- One ring at each end of a servo motor's rotor: it closes the row of magnet cores, and metal is removed from it to balance the rotor.
- Shaft: seat 22.06 mm; the ring must stay tight on it without a key. At one end 4 mm of length is free between the shaft's collar and the cores, at the other about 5 mm.
- Cores: 43 mm across flats, with magnets on them up to 51 mm across.
- The rotor is pushed through a bore of 52.6 mm.
- 5000 rpm, up to 145 °C.
- Close to the magnets' ends, so it must not lead their flux from pole to pole.
- 20,000 a year.

Steel here would short the magnets at their ends. Brass doesn't, and it is heavy, so a small drilling removes useful weight. A flat-bottomed hole 5 mm wide and 3 deep takes out 59 mm³ x 8.5 = 0.5 g, about 10 g mm at a radius of 19 mm. C360 also turns and drills cleanly, and the ring is turned from tube.

It is 48 mm across. That is inside the magnets' 51 mm, so it passes the stator with them, yet it overlaps about half of their thickness and stops them from moving endways. Its 4 mm of thickness fits the free shaft length and leaves 1 mm of metal under a balancing hole. That hole is cut with an end mill: the point of an ordinary drill would reach 1.5 mm deeper and break through into the core.

The 22 mm bore gives 0.06 mm of interference. Brass grows more than steel: 22 x 8e-6 x 125 = 0.02 mm at 145 °C, so about 0.04 mm stays. All edges have 0.5 mm chamfers, which also lead the ring onto its seat.

CAD program (FreeCAD, mm):

```python
"""Balance ring."""

import FreeCAD as App
import Part
from FreeCAD import Vector

LEAD_IN = 0.5  # chamfer on all four edges
BALANCE_BORE = 22
BALANCE_D, BALANCE_T = 48, 4


def half_section(corners):
    """Half a section (radius, z), to be revolved about z."""
    points = [Vector(r, 0, z) for r, z in corners]
    return Part.Face(Part.makePolygon(points + points[:1]))


def ring_section(bore, d, length, edge):
    """A plain ring with all four edges broken."""
    a, b = bore / 2, d / 2
    return [(a + edge, 0), (b - edge, 0), (b, edge), (b, length - edge), (b - edge, length), (a + edge, length), (a, length - edge), (a, edge)]


section = half_section(ring_section(BALANCE_BORE, BALANCE_D, BALANCE_T, LEAD_IN))
ring = section.revolve(Vector(0, 0, 0), Vector(0, 0, 1), 360)

result = ring
Part.show(result)
```
